One rack place, two totes deep, rests on a pair of these, one under each side of the totes. Sizes in mm: y from the place's middle, z above the vehicle's rail, x from the aisle's middle.

- Totes slide in along x. Their base reaches y = 186; a support carries 345 N.
- They come from a vehicle floor at z = 35.5 that slopes down from x = 453 and ends at x = 472, and must not catch, even if the shelf stands 2 too high or too low.
- The vehicle's arm runs alongside. Its guide shoe fills y = 210 to 225 and z = 24 to 42, may stray 3 any way, and must be kept on course.
- Three beams at x = 500, 1,200 and 1,900 carry the support at z = 19.5, with M4 screws at y = 145.
- A strip 10 wide that centres the totes is screwed on at y = 198.5 with M4, at x = 540, 980, 1,420 and 1,860.
- The place starts at x = 485.
- 1,000 a year.

Tote and arm need a ledge and a groove that stay in step, so I fold both from one 1.5 mm galvanised sheet, 1,430 mm long.

The ledge spans y = 160 to 206.5 at z = 33.5, 2 mm under the vehicle's floor, so a tote steps down as it goes in. At the ends the ledge becomes a ramp, 20 mm long at 15°. It falls by 5.2 mm and lifts a tote that arrives low.

Beside the ledge runs the groove, 22 mm wide, which leaves the shoe 3.5 mm a side. Its floor at z = 21 lies 3 mm under the shoe, and its outer lip rises to z = 38, 14 mm above the shoe's sole. A foot on the other side, 24 mm wide, takes the beam screws.

Both ends have ramps and the holes are symmetrical along the length. Turned half round, the same part serves the other side. Holes for beams and strip are 4.5 mm and cut in the flat.

The model, in OpenSCAD:

```openscad
// Depth support. A ledge for the tote, with a ramp that takes it up from 7 below the bay floor, and beside it the groove that guides the arm's shoe.
//
// x = 0 is the support's middle, 1200 from the aisle's; y and z are the place's own.

$fn = 96;
eps = 0.01;

BELLY = -58;
TRAY_T = 2;
TRAY_FLOOR = BELLY + TRAY_T;
TUBE_H = 60;
TUBE_TOP = TRAY_FLOOR + TUBE_H;
FLOOR_T = 1.5;
JOIST_H = 30;
DECK = TUBE_TOP + JOIST_H + FLOOR_T;  // top of the bay floor
// lead-ins for the tote, on the bay floor and on the shelf
RAMP = 20;
RAMP_ANGLE = 15;
RAMP_ROOT = 3;
SUPPORT_X = [485, 1915];
SUPPORT_T = 1.5;
LEDGE = [160, DECK - 2];
GROOVE_Y = [206.5, 228.5];
GROOVE_Z = 21;
GROOVE_LIP = 38;
SUPPORT_FOOT = 24;
// at each end the ledge is a ramp: its length, how far the groove's wall is cut down, and the relief at its sides
MOUTH_L = 23;
MOUTH_WALL = 5;
MOUTH_RELIEF = 4.5;
GUIDE_Y = 198.5;
GUIDE_SCREWS = [-660, -220, 220, 660];
BEAM_X = [500, 1200, 1900];
BEAM_SCREW_Y = 145;
CLEAR = 4.5;  // M4

SUPPORT_L = SUPPORT_X[1] - SUPPORT_X[0];
SUPPORT_MID = (SUPPORT_X[0] + SUPPORT_X[1]) / 2;
LEDGE_HALF = SUPPORT_L / 2 - MOUTH_L;

inner = LEDGE[0];
ledge = LEDGE[1];
near = GROOVE_Y[0];
far = GROOVE_Y[1];
half = SUPPORT_L / 2;

function unit(v) = v / norm(v);

// Points of the arc of radius r that rounds corner b, between a and c.
function arc(a, b, c, r) =
    let (
        u = unit(a - b),
        v = unit(c - b),
        corner = acos(u * v),
        centre = b + unit(u + v) * r / sin(corner / 2),
        first = b + u * r / tan(corner / 2) - centre,
        start = atan2(first[1], first[0]),
        sweep = sign(cross(-u, v)) * (180 - corner),
        steps = ceil($fn * abs(sweep) / 360)
    )
    [for (i = [0 : steps]) centre + r * [cos(start + sweep * i / steps), sin(start + sweep * i / steps)]];

// A polygon; the third number rounds that corner.
module outline(corners) {
    n = len(corners);
    xy = [for (c = corners) [c[0], c[1]]];
    polygon([
        for (i = [0 : n - 1])
            each corners[i][2] > 0
                ? arc(xy[(i + n - 1) % n], xy[i], xy[(i + 1) % n], corners[i][2])
                : [xy[i]]
    ]);
}

// Section of a folded sheet: one face follows the line, the metal lies to its left; the inside radius is t.
module folded(t, line) {
    n = len(line) - 1;
    ways = [for (i = [0 : n - 1]) unit(line[i + 1] - line[i])];
    turns = [for (i = [0 : n]) cross(ways[max(i - 1, 0)], ways[min(i, n - 1)])];
    near_side = [
        for (i = [0 : n])
            [line[i][0], line[i][1], turns[i] == 0 ? 0 : turns[i] > 0 ? 2 * t : t]
    ];
    far_side = [
        for (i = [n : -1 : 0])
            let (
                before = ways[max(i - 1, 0)],
                after = ways[min(i, n - 1)],
                way = (before + after) * t / (1 + before * after)
            )
            [line[i][0] - way[1], line[i][1] + way[0], turns[i] == 0 ? 0 : turns[i] > 0 ? t : 2 * t]
    ];
    outline(concat(near_side, far_side));
}

module block(x0, x1, y0, y1, z0, z1) {
    translate([x0, y0, z0])
        cube([x1 - x0, y1 - y0, z1 - z0]);
}

// Section of a ramp for the tote, folded down beyond the end of a sheet.
module lead_in(t, half, top) {
    folded(t, [
        [half + RAMP_ROOT + RAMP * cos(RAMP_ANGLE), top - RAMP * sin(RAMP_ANGLE)],
        [half + RAMP_ROOT, top],
        [half - 5, top]
    ]);
}

module sheet() {
    translate([-half, 0, 0])
        rotate([90, 0, 90])
            linear_extrude(SUPPORT_L)
                folded(SUPPORT_T, [
                    [far, GROOVE_LIP],
                    [far, GROOVE_Z],
                    [near, GROOVE_Z],
                    [near, ledge],
                    [inner, ledge],
                    [inner, GROOVE_Z],
                    [inner - SUPPORT_FOOT, GROOVE_Z]
                ]);
}

module mouth_cut() {
    block(LEDGE_HALF, half + eps, inner - 2 * SUPPORT_T, near - 2 * SUPPORT_T, GROOVE_Z - SUPPORT_T - eps, ledge + eps);
    block(LEDGE_HALF, half + eps, inner, near + eps, ledge - MOUTH_WALL, ledge + eps);
}

module ramp() {
    translate([0, near - MOUTH_RELIEF, 0])
        rotate([90, 0, 0])
            linear_extrude(near - inner - 2 * MOUTH_RELIEF)
                lead_in(SUPPORT_T, LEDGE_HALF, ledge);
}

// A screw's hole, down through the sheet from its upper face.
module screw_hole(x, y, z) {
    translate([x, y, z - SUPPORT_T - eps])
        cylinder(d = CLEAR, h = SUPPORT_T + 2 * eps);
}

difference() {
    union() {
        difference() {
            sheet();
            for (s = [0, 1])
                mirror([s, 0, 0]) mouth_cut();
        }
        for (s = [0, 1])
            mirror([s, 0, 0]) ramp();
    }
    for (x = BEAM_X)
        screw_hole(x - SUPPORT_MID, BEAM_SCREW_Y, GROOVE_Z);
    for (x = GUIDE_SCREWS)
        screw_hole(x, GUIDE_Y, ledge);
}
```
